- In a pool cleaner, a soft cuff is pushed over a barbed pipe and must not creep off while the water pulses. This part backs the cuff from outside.
- The cuff has a groove 29.6 mm across and 4 mm wide, with shoulders of 31.6 mm. Its bore is 25.2 mm.
- The pipe is 26 mm outside. Its barb of 26.5 mm passes under the groove on the way in and out.
- Joined up, the three go through a round throat of 34 mm.
- The owner assembles them by hand, without tools.
- Chlorinated water.
- 30,000 a year, plus those sold with spare cuffs.

Without backing, the cuff can stretch and ride over the barb. A closed hoop stops that, and it needs no clamp for the owner to tighten.

The sizes follow from the rubber's volume. On the 26 mm pipe the bottom of the groove swells to about 30.3 mm, so a bore of 30.2 mm only just touches it. While the barb passes, the groove wants to be about 30.7 mm and is pinched by some 0.25 mm a side. By my estimate that takes about 50 N by hand.

The ring is 4 mm wide to fill the groove and 33.4 mm outside, which leaves 0.3 mm a side in the throat. Its edges are rounded, because the soft cuff is folded to get into it. PP bears chlorine and steady hoop tension. A simple two-plate mould forms it, with 0.6° of draft inside and out.

CAD program (CadQuery, mm):

```python
"""Retaining ring."""

import math
import cadquery as cq

DRAFT = 0.6
BAND_W = 4
BAND_BORE_R = 15.1
BAND_R = 16.7
SLOPE = math.tan(math.radians(DRAFT))

# The pipe stretches the cuff out against it. It pinches hard only while the barb passes: about 50 N by hand, on or off
taper = BAND_W * SLOPE
middle_r = (BAND_BORE_R + BAND_R) / 2
ring = (
    cq.Workplane("XZ")
    .polyline([(BAND_BORE_R + taper, 0), (BAND_R, 0), (BAND_R - taper, BAND_W), (BAND_BORE_R, BAND_W)])
    .close()
    .revolve(360, (0, 0, 0), (0, 1, 0))
    .edges("%CIRCLE").filter(lambda e: e.radius() < middle_r).fillet(0.4)
    .edges("%CIRCLE").filter(lambda e: e.radius() > middle_r).fillet(0.3)
)

result = ring
```
